Seen from the level below, each shelf of a serving robot would show its steel frame and wires; this part hides them and bears only its own weight and a wiping hand. The datum is the middle of the frame's underside. Frame flanges hang 9.5 mm down at 78 mm to each side, and four 4.2 mm holes at (±60, ±84) lead up to screw bosses in the tray. The tray's edge lies 3.5 mm above the datum, 390 x 386 mm with corners of radius 66, centred 7 mm rearward. Steel tongues 144 mm wide and 3 mm thick come in under the frame from front and rear, to 130 mm from the middle. At the rear a post with its face at 187 mm, 166 mm wide there, stands inside the tray's outline. Dishes below need the height, so 15 mm down is the limit. At three a robot, 4,500 are made a year.

I draw the shape from the steel outward. The flanges reach 9.5 mm down, so the inner floor lies at 10.5 mm and the outer at 12.5 mm. ABS with a 2 mm wall is enough for a cover without load, and a mould pays at this number.

From the flat floor the sides rise in a shallow slope to the tray's edge, where a 0.2 mm gap remains. The slope makes the shelf look thin and lets the part leave the mould downward.

Four wells stand up from the floor to the frame. Their 1.5 mm seats are clamped against it by 2.9 mm screws that run on into the tray, so the same screws hold cover and tray. The heads vanish in 9 mm bores.

At both ends a notch 148 mm wide lets the cover go up past the tongues. A wider recess at the rear clears the post. Cut right through, the notches would start 151 mm from the middle and leave 36 mm of each tongue in sight from below, and at the front the wires that come in under it. So they are open only at the top and the end: a 2 mm floor runs on below each tongue, its underside 11 mm under the frame, with a cheek at either side up to the slope. The 6 mm between floor and tongue leave the wires their way. The floor ends 2 mm short of the post, and as far from the column at the front.

The model, in build123d:

```python
"""Undercover. z = 0 lies 9.5 mm above the frame's underside; y points to the rear."""

import math
from build123d import *

DRAFT, SHUT_OFF = 1, 3.5  # lean of walls; of faces along which the mould's halves meet
WELL_D, WELL_WALL, WELL_FLOOR = 9, 1.8, 2.5  # sunk screw seats
CLEAR = {2.9: 3.4, 3: 3.4, 3.5: 4.2, 4: 4.5, 5: 5.5, 6: 6.6, 8: 9}
WELL_CLEAR = {**CLEAR, 4: 5.2}  # large mouldings stray more
POST_SPLIT = 206
POST_FACE = 191
POST_TEE = [(POST_SPLIT + 1, 88, 114, 247, 1045, 55), (POST_FACE, 83, 119, 246, 1040, 51)]
TRAY, SHELF, SHELF_SHIFT = (195, 186, 60, 2400, 8000), (195, 193, 66, 2400, 8000), 7  # a shelf reaches round the post
TRAY_EDGE = -6
TRAY_BELLY = -22
FRAME_Z = -7.5
FRAME_T = 2
UNDERCOVER_SEAT = 1.5
TRAY_SCREWS = [(s * 60, k * 84) for s in (1, -1) for k in (1, -1)]
BRACKET_HALF = 72
TONGUE_FLOOR = -18.5  # the cover's inner face under the tongues; the front wires pass over it


def sin(a):
    return math.sin(math.radians(a))


def cos(a):
    return math.cos(math.radians(a))


def tan(a):
    return math.tan(math.radians(a))


UP = Vector(0, 0, 1)
DOWN = Vector(0, 0, -1)


def plan_arcs(plan):
    """The eight tangent arcs of a rounded rectangle with crowned sides: centre, radius, first angle, sweep."""
    a, b, front, side, end, rear = (*plan, plan[2])[:6]
    s, e = Vector(a - side, 0), Vector(0, b - end)
    d = (e - s).length
    u = (e - s) / d

    def corner(r):
        along = ((side - r) ** 2 - (end - r) ** 2 + d * d) / (2 * d)
        c = s + u * along + Vector(-u.Y, u.X) * math.sqrt((side - r) ** 2 - along ** 2)
        return c, *(math.degrees(math.atan2(w.Y, w.X)) for w in (c - s, c - e))

    def half(r, other):
        (c, p, q), before = corner(r), corner(other)[1]
        return [(s, side, -before, before + p), (c, r, p, q - p), (e, end, q, 180 - 2 * q), (Vector(-c.X, c.Y), r, 180 - q, q - p)]

    return half(rear, front) + [(-centre, radius, first + 180, sweep) for centre, radius, first, sweep in half(front, rear)]


def crowned(plan, inset=0.0, z=0.0):
    return Wire([Edge.make_circle(radius - inset, Plane(centre + UP * z, (cos(first), sin(first), 0), UP), 0, sweep) for centre, radius, first, sweep in plan_arcs(plan)])


def tiers(plan, rows):
    """A body on a crowned plan, through rising rows (inset, z) or (inset, z, radius of that edge)."""
    section = [(-rows[0][0] - 12, rows[0][1]), *((-row[0], *row[1:]) for row in rows), (-rows[-1][0] - 12, rows[-1][1])]
    ends = path(section, close=False).order_edges()
    faces = [Face(crowned(plan, -p.X, p.Y)) for p in (ends[0] @ 1, ends[-1] @ 0)]
    for centre, radius, first, sweep in plan_arcs(plan):
        way = Vector(cos(first), sin(first))
        plane = Plane(centre + way * radius, way, way.cross(UP))
        faces += [Face.revolve(plane * edge, sweep, Axis(centre, UP)) for edge in ends[1:-1]]
    return Solid(Shell(faces)).fix()


def path(points, plane=Plane.XY, close=True):
    """Lines through points (u, v); a third number rounds that corner."""
    corners, nodes, edges = [Vector(p[0], p[1]) for p in points], [], []
    for k, p in enumerate(corners):
        r = points[k][2] if len(points[k]) > 2 else 0
        if r:
            u, v = (corners[k - 1] - p).normalized(), (corners[(k + 1) % len(corners)] - p).normalized()
            half = u.get_angle(v) / 2
            nodes.append((p + u * (r / tan(half)), p + (u + v).normalized() * (r / sin(half) - r), p + v * (r / tan(half))))
        else:
            nodes.append((p,))
    for k, node in enumerate(nodes):
        if len(node) == 3:
            edges.append(Edge.make_three_point_arc(*map(plane.from_local_coords, node)))
        after = nodes[(k + 1) % len(nodes)][0]
        if (close or k < len(nodes) - 1) and (after - node[-1]).length > 1e-6:
            edges.append(Edge.make_line(plane.from_local_coords(node[-1]), plane.from_local_coords(after)))
    return Wire(edges)


def beside(points, by, close=True):
    """The same corners, moved square to the left of the line."""
    moved = []
    for k, p in enumerate(points):
        ways = [(Vector(*b[:2]) - Vector(*a[:2])).normalized() for a, b, there in ((points[k - 1], p, close or k), (p, points[(k + 1) % len(points)], close or k < len(points) - 1)) if there]
        a, b = (Vector(-w.Y, w.X) for w in (ways[0], ways[-1]))
        q = Vector(*p[:2]) + (a + b) * (by / (1 + a.dot(b)))
        moved.append((q.X, q.Y, p[2] - math.copysign(1, ways[0].cross(ways[-1]).Z) * by) if len(p) > 2 else (q.X, q.Y))
    return moved


def both(half):
    return half + [(-p[0], *p[1:]) for p in reversed(half)]


def oblong(width, height, radius, u=0.0, v=0.0):
    return [(u + s * width / 2, v + k * height / 2, radius) for s, k in ((1, -1), (1, 1), (-1, 1), (-1, -1))]


def drafted(points, plane, depth, angle=DRAFT):
    """A prism on an anticlockwise outline that narrows by the angle away from its plane."""
    return Solid.make_loft([path(points, plane), path(beside(points, abs(depth) * tan(angle)), plane.offset(depth))], ruled=True)


def peg(at, way, length, d, draft=0.0):
    """A round bar from a point; with draft it widens along the way."""
    plane = Plane(Vector(at), z_dir=way)
    return Solid.make_cone(d / 2, d / 2 + length * tan(draft), length, plane) if draft else Solid.make_cylinder(d / 2, length, plane)


def well(at, way, depth, wall=WELL_WALL):
    """The outside of a sunk screw seat, from the face that it stands on toward its mouth."""
    return peg(at, way, depth, WELL_D + 2 * wall, DRAFT)


def well_bore(at, way, depth, screw, floor=WELL_FLOOR):
    return peg(Vector(at) + way * floor, way, depth, WELL_D, DRAFT) + peg(Vector(at) - way, way, floor + 2, WELL_CLEAR[screw])


def post_notch(grow=0.0, z0=TRAY_EDGE - 4, way=1):
    """Where a shelf and its undercover stand clear of the post."""
    outline = beside(both([(POST_TEE[1][1] + 2, TRAY[1], 6), (POST_TEE[1][1] + 20, TRAY[1] + 50)]), -grow)
    return drafted(outline, Plane.XY.offset(z0), way * 30, -SHUT_OFF)


def undercover_body(inset=0.0):
    dished = tiers(SHELF, [(27 + 0.3 * inset, TRAY_BELLY + inset, 8 - inset), (3 + 0.5 * inset, TRAY_EDGE - 2.5 + inset), (0.3 + inset, TRAY_EDGE - 0.2 + 1.5 * inset)])
    return Pos(0, SHELF_SHIFT) * dished - post_notch(inset, 0, -1)


def tongue_notches(grow=0.0):
    """Room for the tongues, open at the top and the end."""
    return [drafted(oblong(2 * BRACKET_HALF + 4 + 2 * grow, 70 + 2 * grow, 3 + grow, 0, k * TRAY[1]), Plane.XY.offset(TONGUE_FLOOR - grow), 25, -DRAFT) for k in (1, -1)]


def tongue_floors():
    """The outside of the floor and cheeks that hide the tongues, out to column and post."""
    edge = Pos(0, SHELF_SHIFT) * tiers(SHELF, [(1.3, TRAY_BELLY), (1, TRAY_EDGE - 0.5)]) - post_notch(0, 0, -1)
    return [room & edge for room in tongue_notches(2)]


seats = [(x, y, FRAME_Z - FRAME_T) for x, y in TRAY_SCREWS]
with BuildPart() as cover:
    add(undercover_body())
    add(tongue_floors())
    add(undercover_body(2), mode=Mode.SUBTRACT)
    add([well(p, DOWN, FRAME_Z - FRAME_T - TRAY_BELLY - 1, 1.4) for p in seats])
    add([well_bore(p, DOWN, 15, 2.9, UNDERCOVER_SEAT) for p in seats] + tongue_notches(), mode=Mode.SUBTRACT)

result = cover.part
```
